Each end of a slide's open HTD 5M belt, 30 mm wide with teeth facing down, must be held on the carriage against up to 2,100 N, always pulling outward from the carriage's middle. The holder drops into a carriage pocket of 41.7 x 50.2 mm, 4 mm deep with 3.5 mm corners, and the belt's surface between its teeth lies 6.9 mm above the pocket's floor; a cap presses on the belt from above, and M5 threads in the carriage lie 10 mm along and 20.5 mm across from the pocket's centre. Two are needed for each slide, 1,200 a year, and the belt must be releasable for replacement.

Teeth should carry the pull, not friction. The pocket's length has room for eight tooth spaces at 5 mm pitch, so each tooth takes about 260 N. They are cut with a ball mill of 1.5 mm radius, 2.2 mm deep, a little deeper than the belt's teeth, so the belt rests on its lands.

The clamp is milled from 6061-T6 flat bar, 41.5 x 50 x 6.9 mm, with 0.1 mm of play all round in its pocket. The belt pull seats it against one pocket wall at under 20 MPa, so the screws need not work in shear. Corner radii of 4 mm stay clear of the pocket's 3.5 mm corners, and the lower edge is chamfered.

Four 5.5 mm holes stand outside the belt. Cap, clamp and carriage are joined by the same screws, and undoing them frees the belt.

CAD program (OpenSCAD, mm):

```openscad
// Belt clamp.

$fn = 96;

BOTH = [-1, 1];
EDGE = 0.5;  // chamfer on the outlines of milled pieces
CLEAR_5 = 5.5;
BELT_PITCH = 5;
TOOTH_R = 1.5;
CLAMP_L = 41.5;
CLAMP_W = 50;
CLAMP_T = 6.9;
CLAMP_R = 4;
CLAMP_TEETH = 8;
CLAMP_GROOVE_DEPTH = 2.2;
CLAMP_HOLES = [for (a = BOTH, b = BOTH) [a * 10, b * 20.5]];
eps = 0.01;

module drill(places, d, depth) {
    for (p = places)
        translate([p[0], p[1], -eps])
            cylinder(h = depth + 2 * eps, d = d);
}

module plate() {
    hull()
        for (a = BOTH, b = BOTH)
            translate([a * (CLAMP_L / 2 - CLAMP_R), b * (CLAMP_W / 2 - CLAMP_R), 0]) {
                cylinder(h = EDGE, r1 = CLAMP_R - EDGE, r2 = CLAMP_R);
                translate([0, 0, EDGE])
                    cylinder(h = CLAMP_T - EDGE, r = CLAMP_R);
            }
}

module groove() {
    rotate([90, 0, 0])
        linear_extrude(height = CLAMP_W + 2 * eps, center = true)
            hull()
                for (k = BOTH)
                    translate([0, k * (CLAMP_GROOVE_DEPTH - TOOTH_R)])
                        circle(r = TOOTH_R);
}

difference() {
    plate();
    for (i = [0 : CLAMP_TEETH - 1])
        translate([(i - (CLAMP_TEETH - 1) / 2) * BELT_PITCH, 0, CLAMP_T])
            groove();
    drill(CLAMP_HOLES, CLEAR_5, CLAMP_T);
}
```
